A 1.8 kW servo motor needs a front end shield that carries it on the machine and holds its front bearing and shaft seal, 20,000 a year. Measured rearward from the mounting face, it enters a 95 mm machine bore 5 mm deep, takes four M8 bolts at 45 degrees on a 130 mm circle, holds a 20 x 40 x 7 seal from -3 to 4 mm and a 20 x 47 x 14 bearing from 7 to 21 mm, and closes a 101 mm housing bore at 12 mm, where M5 threads lie on a 112 mm circle, 14.5 degrees clockwise from the bolts as seen from the front; a 27 mm circlip reaches the shaft through it from the front, and the winding starts at 23 mm outside a radius of 29 mm, the rotor at 29 mm. The bearing brings 800 N across and 250 N forward or 110 N rearward, the housing 18 N m, under coolant spray.

Bearing, seal, pilot and housing spigot must run true to each other, so one casting carries all four and is turned from both sides. The 12 mm rim is thick for pressure casting, which risks pores in the sealing faces; I pour A356 in a gravity die, with 1.2 mm of stock on turned faces.

Inside the pilot's ring a 5 mm web and eight ribs tie the bearing's boss to the spigot, which keeps the boss stiff for little metal. The bearing's seat is 47.02 mm, for retaining compound, because warm aluminium would loosen a press fit. A shoulder takes thrust forward and a circlip groove takes it rearward. The lip between seal and bearing is open to 34 mm, so the shaft's circlip passes before the seal goes in.

An O-ring groove in the 7 mm spigot keeps coolant out. The M5 heads sink 5.5 mm, below the mounting face.

CAD program (build123d, mm):

```python
"""Front flange."""

import functools
import math
from build123d import *

STOCK = 1.2  # on machined faces of gravity die castings
CAST_R = 1.6  # in their inside corners
DRAFT = 1.2  # degrees, outside
CORE_TAPER = 0.05  # a side for each mm of depth, inside
BREAK = 0.5  # lead-in chamfers
GLUE_PLAY = 0.02  # in the bonded bearing seat
CLEARANCE = {3: 3.4, 4: 4.5, 5: 5.5}
FLANGE, FLANGE_T, FLANGE_CORNER = 111.2, 12, 8
PILOT_D, PILOT_H, PILOT_INSIDE = 95, 5, 86
BOLT_CIRCLE, BOLT_HOLE = 130, 9
DISH_H, NOSE_D, NOSE_H = 1.5, 58, 4.5  # the dish's floor and the seal's boss, ahead of the mounting face
TIE_CIRCLE, TIE_ANGLE = 112, 59.5  # the screws that tie the flange to the housing
TIE_M = 5
TIE_SINK_D = 10
TIE_SINK = 5.5
SEAL_D = 40
SEAL_W = 7
SEAL_AT = -3
FLANGE_WEB, FLANGE_LIP_D, FLANGE_LIP_T = 3.5, 34, 2
FLANGE_BOSS_D, FLANGE_BOSS_END, FLANGE_RIB_END = 56, 26.7, 13
RIBS, RIB_T = 8, 3  # inside the flange
SPIGOT_L, SPIGOT_WALL, SPIGOT_PLAY = 7, 4.2, 0.05
CORD_GROOVE_W = 2.1
CORD_GROOVE_DEEP = 1.15
CORD_GROOVE_FROM = 1.5
FRONT_BORE = 101
FRONT_BEARING, FRONT_BEARING_AT = (20, 47, 14), 7  # 6204, sealed, clearance C3: bore, outside, width
BORE_CLIP = dict(groove=49.5, slot=1.85, t=1.75, lug=6.4, band=4.4, hole=2.5, gap=7.3)  # DIN 472 47
TIES = [(TIE_CIRCLE / 2 * math.cos(a), TIE_CIRCLE / 2 * math.sin(a)) for a in (math.radians(TIE_ANGLE + 90 * k) for k in range(4))]


def polygon(*corners):
    """A face through corners (x, y), or (x, y, radius) where the corner is rounded."""
    with BuildSketch() as sketch:
        with BuildLine():
            Polyline(*[corner[:2] for corner in corners], close=True)
        make_face()
        for corner in corners:
            if len(corner) > 2:
                fillet(sketch.vertices().sort_by_distance((*corner[:2], 0))[0], corner[2])
    face = sketch.face()
    return face if face.normal_at().Z > 0 else -face


def half_section(*corners):
    """The half section of a round piece: corners (r, z), or (r, z, radius)."""
    return Plane.XZ * polygon(*corners)


def outside(contour, way):
    """What a turning tool takes off round a contour that starts at the free end, which lies toward way."""
    (r0, z0), (r1, z1) = contour[0][:2], contour[-1][:2]
    return half_section((r0, z0 + 2 * way), *contour, (r1, z0 + 2 * way))


def inside(contour):
    """What a boring bar takes out within a contour."""
    return half_section((0, contour[0][1]), *contour, (0, contour[-1][1]))


def band(r0, r1, z0, z1):
    return half_section((r0, z0), (r1, z0), (r1, z1), (r0, z1))


def spigot(bore, face, length, way):
    """The contour of a spigot for that bore, from its lead-in to the joint face."""
    r, end = (bore - SPIGOT_PLAY) / 2, face + way * length
    return [(r - BREAK, end), (r, end - way * 2 * BREAK), (r, face), (FLANGE * 0.7, face)]


def cord_groove(bore, face, way):
    """The O-ring's groove in a spigot: radius of its floor, from, to."""
    ends = sorted(face + way * (CORD_GROOVE_FROM + w) for w in (0, CORD_GROOVE_W))
    return bore / 2 - CORD_GROOVE_DEEP, *ends


def ribs(r0, r1, root, tip):
    """A drafted radial rib between a bearing boss and the rim, blended into the web whose face lies at root."""
    foot, sunk = RIB_T / 2 + CORE_TAPER * abs(tip - root), root - math.copysign(1, tip - root)
    half = [(foot + 2 * CAST_R, sunk), (foot + 2 * CAST_R, root), (foot, root, CAST_R), (RIB_T / 2, tip, 1)]
    with BuildPart() as web:
        extrude(Plane.YZ.offset(r0) * polygon(*half, *[(-y, *rest) for y, *rest in half[::-1]]), r1 - r0, dir=(1, 0, 0))
    return web.part


PILOT = [(PILOT_D / 2 - BREAK, -PILOT_H), (PILOT_D / 2, BREAK - PILOT_H), (PILOT_D / 2, 0), (FLANGE * 0.7, 0)]
SEAL_SEAT = [(SEAL_D / 2 + 0.45, -NOSE_H), (SEAL_D / 2, 1.2 - NOSE_H), (SEAL_D / 2, SEAL_AT + SEAL_W), (FLANGE_LIP_D / 2, SEAL_AT + SEAL_W)]
FLANGE_SPIGOT = spigot(FRONT_BORE, FLANGE_T, SPIGOT_L, 1)
FLANGE_CORD = cord_groove(FRONT_BORE, FLANGE_T, 1)
FRONT_SEAT_R, FRONT_LIP_AT = (FRONT_BEARING[1] + GLUE_PLAY) / 2, SEAL_AT + SEAL_W + FLANGE_LIP_T
FRONT_SEAT = [
    (FRONT_SEAT_R + BREAK, FLANGE_BOSS_END), (FRONT_SEAT_R, FLANGE_BOSS_END - BREAK), (FRONT_SEAT_R, FRONT_BEARING_AT),
    (FRONT_SEAT_R - 3, FRONT_BEARING_AT), (FRONT_SEAT_R - 3, FRONT_LIP_AT), (FLANGE_LIP_D / 2, FRONT_LIP_AT), (FLANGE_LIP_D / 2, SEAL_AT + SEAL_W - STOCK),
]
BORE_CLIP_AT = FRONT_BEARING_AT + FRONT_BEARING[2]
BORE_CLIP_GROOVE = BORE_CLIP["groove"] / 2, BORE_CLIP_AT, BORE_CLIP_AT + BORE_CLIP["slot"]


@functools.cache
def flange_casting():
    front, back, rim_end = -STOCK, FLANGE_T + STOCK, FLANGE_T + SPIGOT_L
    rim, boss, seat, lip = FRONT_BORE / 2, FLANGE_BOSS_D / 2, FRONT_SEAT_R - STOCK, FLANGE_LIP_D / 2 - STOCK
    with BuildPart() as casting:
        with BuildSketch(Plane.XY.offset(back)):
            RectangleRounded(FLANGE, FLANGE, FLANGE_CORNER)
        extrude(amount=front - back, taper=DRAFT)
        chamfer(casting.edges().group_by(Axis.Z)[0], STOCK + BREAK)
        Cylinder(PILOT_D / 2 - 0.5, 4 * FLANGE_T, mode=Mode.SUBTRACT)
        revolve(half_section(
            (PILOT_D / 2 + STOCK + 0.2, front), (PILOT_D / 2 + STOCK, -PILOT_H), (PILOT_INSIDE / 2, -PILOT_H, 0.8), (PILOT_INSIDE / 2 - 0.8, -DISH_H, CAST_R),
            (NOSE_D / 2 + 0.9, -DISH_H, CAST_R), (NOSE_D / 2, -NOSE_H, 0.8), (SEAL_D / 2 - STOCK, -NOSE_H),
            (SEAL_D / 2 - STOCK - 0.4, SEAL_AT + SEAL_W - STOCK), (lip - 0.2, SEAL_AT + SEAL_W - STOCK), (lip, FRONT_BEARING_AT + STOCK),
            (seat - 0.7, FRONT_BEARING_AT + STOCK, CAST_R), (seat, FLANGE_BOSS_END), (boss, FLANGE_BOSS_END, 0.8), (boss + 0.9, FLANGE_WEB, CAST_R),
            (rim - SPIGOT_WALL - 0.7, FLANGE_WEB, CAST_R), (rim - SPIGOT_WALL, rim_end, 0.8), (rim + STOCK, rim_end), (rim + STOCK + 0.3, back),
        ), Axis.Z)
        with PolarLocations(0, RIBS):
            add(ribs(boss - 1, rim - SPIGOT_WALL + 1, FLANGE_WEB, FLANGE_RIB_END))
    return casting.part


with BuildPart() as flange:
    add(flange_casting())
    revolve(outside(PILOT, -1), Axis.Z, mode=Mode.SUBTRACT)
    revolve(outside(FLANGE_SPIGOT, 1), Axis.Z, mode=Mode.SUBTRACT)
    revolve(band(FLANGE_CORD[0], FRONT_BORE, *FLANGE_CORD[1:]), Axis.Z, mode=Mode.SUBTRACT)
    revolve(inside(SEAL_SEAT), Axis.Z, mode=Mode.SUBTRACT)
    revolve(inside(FRONT_SEAT), Axis.Z, mode=Mode.SUBTRACT)
    revolve(band(0, *BORE_CLIP_GROOVE), Axis.Z, mode=Mode.SUBTRACT)
    with Locations(Plane.YX):
        with PolarLocations(BOLT_CIRCLE / 2, 4, 45):
            Hole(BOLT_HOLE / 2)
        with Locations(*[(y, x) for x, y in TIES]):
            CounterBoreHole(CLEARANCE[TIE_M] / 2, TIE_SINK_D / 2, TIE_SINK)

result = flange.part
```
